A purchased mower engine needs a cover over its starter and cylinder, to keep hands and grass off the moving parts. From the crankshaft axis (x forward, y left) and the ground, its three seats face up at (−74, ±108, 312) and (158, 0, 298), each open to a screwdriver from below; the starter housing reaches 88 mm radius up to z 329 and 64 mm up to z 360, and its 4 mm rope leaves at (−92, −73, 354) toward the rear, straight to an eye on the handle at (−822, −233, 675). On the left a muffler's heat shield ends at z 255, and on the right an air cleaner stands outside the line from (50, −114) to (163, −85) above z 306. Heat, fuel splashes, vibration and sun act on it; 200,000 a year.

The cover carries no load, so a thin PP moulding with a 2.5 mm wall will do, and PP stands up to fuel splashes. Sun makes plain PP brittle, so it must be a black, UV-stabilised grade. Its edge ends at z 268, 13 mm above the muffler's shield; the temperature there still has to be tested.

A skirt with 1° of draft, sloping shoulders and a top at z 381 clear the starter. The top falls toward the front, where the engine is lower. On the right the side stays a few millimetres inside the air cleaner's line.

Three hollow bosses reach down from the roof to the engine's seats. Screws enter them from below, so no head or hole shows on top where rain would collect. Each boss has a 3.9 mm hole for a 4.8 mm tapping screw.

A window in the rear right of the top lets the rope out. Its rear edge lies far enough back to leave the 4 mm rope nearly 4 mm clear: 5 mm further forward, the rope's centre would pass only 0.8 mm above the edge, and the rope would rub on it by 1.2 mm at every pull. Every feature opens up or down, so a two-plate mould parted at the skirt's edge makes the part without slides.

The part in CadQuery (millimetres):

```python
"""Engine shroud."""

import cadquery as cq

draft_angle = 0.6  # of the rope window; the skirt has 1
shroud_z, shroud_wall = 268, 2.5
shroud_screws = [(-74, -108, 312), (-74, 108, 312), (158, 0, 298)]  # each has a straight way from below


def outline(workplane, points, inset=0):
    """A closed wire on the workplane through corners (x, y) or (x, y, radius)."""
    wire = cq.Wire.makePolygon([cq.Vector(*p[:2]) for p in points], close=True)
    for p in points:
        if len(p) > 2:
            corner = min(wire.Vertices(), key=lambda v: (v.Center() - cq.Vector(*p[:2])).Length)
            wire = wire.fillet2D(p[2], [corner])
    if inset:
        wire = wire.offset2D(-inset)[0]
    return workplane.newObject([wire.moved(workplane.plane.location)]).toPending()


def lathed(points):
    """A round body from its corners (r, z)."""
    return cq.Workplane("XZ").polyline(points).close().revolve(360, (0, 0), (0, 1))


def shroud_form(inset):
    """A skirt, sloping shoulders and a top panel that falls toward the nose."""
    skirt = outline(
        cq.Workplane("XY", origin=(0, 0, shroud_z - (inset > 0))),
        [(-134, -122, 50), (0, -126, 400), (184, -68, 16), (184, 68, 16), (0, 126, 400), (-134, 122, 50)],
        inset,
    ).extrude(125, taper=1)
    side = outline(
        cq.Workplane("XZ"),
        [(-150, 250), (200, 250), (200, 284), (150, 333, 150), (55, 377, 150), (-72, 381, 12), (-150, 328)],
        inset,
    ).extrude(140, both=True)
    sections = []
    for x, top, top_z, eave, eave_z in ((-140, 78, 381, 124, 336), (-30, 68, 381, 124, 333), (80, 55, 366, 101, 318), (190, 52, 304, 68, 290)):
        run = (140 - top) / (eave - top)
        ridge, edge = top_z + 40 * (top_z - eave_z) / (eave - top), top_z - run * (top_z - eave_z)
        section = outline(
            cq.Workplane("YZ", origin=(x, 0, 0)),
            [(-140, 200), (140, 200), (140, edge), (top - 40, ridge), (40 - top, ridge), (-140, edge)],
            inset,
        )
        sections.append(section.val())
    shoulders = cq.Workplane(obj=cq.Solid.makeLoft(sections))
    return skirt.intersect(side).intersect(shoulders)


cavity = shroud_form(shroud_wall)
for screw in shroud_screws:
    cavity = cavity.cut(lathed([(1.95, 0), (4.8, 0), (5.3, 48), (1.5, 48)]).translate(screw))

# window for the rope, which passes nearly 4 mm clear of the rear edge
window = outline(
    cq.Workplane("XY", origin=(0, 0, 400)),
    [(-111, -90, 4), (-52, -98, 3), (-52, -86, 3), (-74, -80, 3), (-90, -62, 3), (-88, -22, 3), (-107, -22, 3)],
).extrude(-62, taper=draft_angle)

result = shroud_form(0).cut(cavity).cut(window)
```
